Two cable connectors stand on this plate, which closes the top opening of a motor's rear casting. Take the centre of its underside as datum, x along the shaft and y across. The casting's top is 35.5 by 70 mm, with a slot of 16 by 49 mm, a gasket reaching 10.7 mm either side of the middle, and M3 threads 5.3 mm long at (±13.5, ±16.5). The connectors, 26 mm square, are centred at (0, ±16.5). Their M3 × 8 screws stand on a 19.8 mm square and pass a 2.5 mm foot. Each connector seals with an O-ring of 16 mm bore, and its leads come down through a sleeve 15.2 mm outside. The elbows are turned by hand and coolant splashes the top. The motor runs on 230 V, and the connector bases get their protective earth from the casting through this plate, by bare joint faces. Yearly need is 3,000.

What sets the thickness is the sealing. The connector screws bite 5.5 mm, so I give them 6.5 mm of thread; with the drill's run-out and point the holes are about 8.5 mm deep. A plate of 9.5 mm keeps 1 mm of metal below them, and no screw opens a path inside.

It is a flat block with holes on one face, so I mill it from 6061-T6 bar and paint it. The underside, the two 26 mm squares under the connectors and all holes are masked and stay bare, because paint there would break the earth path. The outline follows the casting, 35.5 by 70 mm, with R1 corners.

The plate's own four screws lie outside the gasket but partly under the connector bases. Their heads therefore sink into counterbores 6 mm wide and 4 mm deep, 1 mm below the surface.

Two 15 mm bores grip the sleeves. Their chamfer is only 0.3 mm, so the mouth stays at 15.6 mm and the 16 mm O-ring still has a flat face to seal on.

The model, in FreeCAD:

```python
"""Connector plate. x along the shaft, z up from its underside."""

import FreeCAD as App
import Part
from FreeCAD import Vector
import math

REAR_L = 35.5
TOWER_HALF = 35
PLATE_T = 9.5
PLATE_R = 1
SOCKET_PITCH = 33
SOCKET_SCREWS = 19.8
SOCKET_BORE = 15
SOCKET_CHAMFER = 0.3
PLATE_SCREW_X = 13.5
PLATE_COUNTERBORE = (6, 4)
TAP_DRILL = {3: 2.5, 4: 3.3, 6: 5}
CLEARANCE = {3: 3.4, 4: 4.5}
PITCH = {3: 0.5, 4: 0.7, 6: 1}
SOCKET_TAP = 6.5
TAP_RUNOUT = 3  # pitches drilled past the thread


def lean(depth, angle):
    return depth * math.tan(math.radians(angle))


SOCKETS = [(0, side * SOCKET_PITCH / 2) for side in (-1, 1)]
SOCKET_CORNERS = [(a * SOCKET_SCREWS / 2, b * SOCKET_SCREWS / 2) for a in (-1, 1) for b in (-1, 1)]
SOCKET_HOLES = [(x, y + centre) for _, centre in SOCKETS for x, y in SOCKET_CORNERS]
PLATE_HOLES = [(side * PLATE_SCREW_X, centre) for _, centre in SOCKETS for side in (-1, 1)]


def tapped_hole(size, length):
    """A blind tapped hole that goes down from z = 0, with its drill's run-out and point."""
    core, deep = TAP_DRILL[size] / 2, length + TAP_RUNOUT * PITCH[size]
    point = lean(core, 20)
    thread = Part.makeCylinder(size / 2, length, Vector(0, 0, -length))
    drill = Part.makeCylinder(core, deep, Vector(0, 0, -deep))
    tip = Part.makeCone(0, core, point, Vector(0, 0, -deep - point))
    return thread.multiFuse([drill, tip]).removeSplitter()


plate = Part.makeBox(REAR_L, 2 * TOWER_HALF, PLATE_T, Vector(-REAR_L / 2, -TOWER_HALF, 0))
plate = plate.makeFillet(PLATE_R, [e for e in plate.Edges if e.BoundBox.ZLength > PLATE_T / 2])

holes = []
for x, y in SOCKETS:
    holes.append(Part.makeCylinder(SOCKET_BORE / 2, PLATE_T, Vector(x, y, 0)))
    holes.append(Part.makeCone(SOCKET_BORE / 2, SOCKET_BORE / 2 + SOCKET_CHAMFER, SOCKET_CHAMFER,
                               Vector(x, y, PLATE_T - SOCKET_CHAMFER)))
for x, y in PLATE_HOLES:
    holes.append(Part.makeCylinder(CLEARANCE[3] / 2, PLATE_T, Vector(x, y, 0)))
    holes.append(Part.makeCylinder(PLATE_COUNTERBORE[0] / 2, PLATE_COUNTERBORE[1],
                                   Vector(x, y, PLATE_T - PLATE_COUNTERBORE[1])))
socket_tap = tapped_hole(3, SOCKET_TAP)
for x, y in SOCKET_HOLES:
    holes.append(socket_tap.translated(Vector(x, y, PLATE_T)))

for hole in holes:
    plate = plate.cut(hole)

result = plate.removeSplitter()
Part.show(result)
```
